We need the block that backs a foam cushion at the side of a fuel tank, and that also fills the open window of the bracket which holds it.

Heights count up from the axis of a 30 mm tube that passes through the bracket; depths count from the bracket's back face.

- Bracket: 3 mm thick, window 42 mm wide, crossbar from 52 up. Ears of 4 mm radius, centred 22.5 to each side at 11 and 54.5 up, reach into the window. The upper two have 3.4 mm holes for this part.
- Cushion: 40 x 22 mm, centred 48 up; its backing face must lie 6 mm behind the bracket.
- A clamp and its bolts fill the space behind the bracket up to 27.

The cushion pushes with 35 N. Fuel may splash, and the tube must not be scratched. Yearly quantity: 600.

The part has two jobs, so it has two bodies: a flange behind the bracket and a block through its window. Acetal stands fuel, doesn't mark the tube and mills quickly from both faces.

The flange is 52 x 24 mm and 6 mm thick, from 36 to 60 up. That puts its face where the cushion needs it, backs the whole cushion and keeps clear of the clamp's bolts. Two M3 threads at 54.5 up take the screws.

The block is 41.4 mm wide, which leaves 0.3 mm a side in the window, and 4 mm corners pass the ears. It stands 12 mm forward. A hollow of 15.3 mm radius in its underside clears the tube by 0.3 mm. A pocket from the back leaves 2.5 mm walls at the sides, the front and over the tube, and saves mass.

The model, in build123d:

```python
"""Tank pad, drawn lying on its back: y is the height above the tube's axis, and z counts forward from the bracket's back face."""

from build123d import *

TUBE_D = 30
CLAMP_L = 25
CLAMP_R = (67, 193)
FRAME_R = CLAMP_R[1] + CLAMP_L
FOAM_FITTED = 4
TANK_RECESS = 208
BRACKET_WINDOW = (42, 52)
BRACKET_EAR = 4
BRACKET_SCREW_Y = 22.5
PAD_SCREW_Z = 54.5
PAD_FOOT, PAD_NOSE, PAD_PLAY = 13, 12, 0.3  # the white block stands out through the window and straddles the tube
PAD_FLANGE, PAD_WALL = (52, (36, 60)), 2.5  # its flange bears on the cushion, and it is pocketed from the back
LOW = (Align.CENTER, Align.CENTER, Align.MIN)
CUT = Mode.SUBTRACT


def rounds(points, d, z0, z1, mode=Mode.ADD):
    """Upright bosses or holes."""
    with Locations(*[(x, y, z0) for x, y in points]):
        Cylinder(d / 2, z1 - z0, align=LOW, mode=mode)


def block(x, y, z, corner=0, mode=Mode.ADD):
    """A block between limits, with its upright edges rounded."""
    with BuildSketch(Plane.XY.offset(z[0])) as plan:
        with Locations((sum(x) / 2, sum(y) / 2)):
            RectangleRounded(x[1] - x[0], y[1] - y[0], corner) if corner else Rectangle(x[1] - x[0], y[1] - y[0])
    extrude(plan.sketch.moved(Location()), amount=z[1] - z[0], dir=(0, 0, 1), mode=mode)


def about(size):
    return -size / 2, size / 2


PAD_SCREWS = [(s * BRACKET_SCREW_Y, PAD_SCREW_Z) for s in (-1, 1)]
PAD_BACK = TANK_RECESS + FOAM_FITTED - FRAME_R
PAD_W, PAD_TOP = BRACKET_WINDOW[0] - 2 * PAD_PLAY, BRACKET_WINDOW[1] - PAD_PLAY
PAD_POCKET = (about(PAD_W - 2 * PAD_WALL), (TUBE_D / 2 + PAD_PLAY + PAD_WALL, PAD_FLANGE[1][0] - 0.5))

with BuildPart() as pad:
    block(about(PAD_W), (PAD_FOOT, PAD_TOP), (0, PAD_NOSE), BRACKET_EAR)
    rounds([(0, 0)], TUBE_D + 2 * PAD_PLAY, 0, PAD_NOSE, CUT)
    block(*PAD_POCKET, (0, PAD_NOSE - PAD_WALL), 5.5, CUT)
    block(about(PAD_FLANGE[0]), PAD_FLANGE[1], (PAD_BACK, 0), 2)
    rounds(PAD_SCREWS, 3, PAD_BACK, 0, CUT)

result = pad.part
```
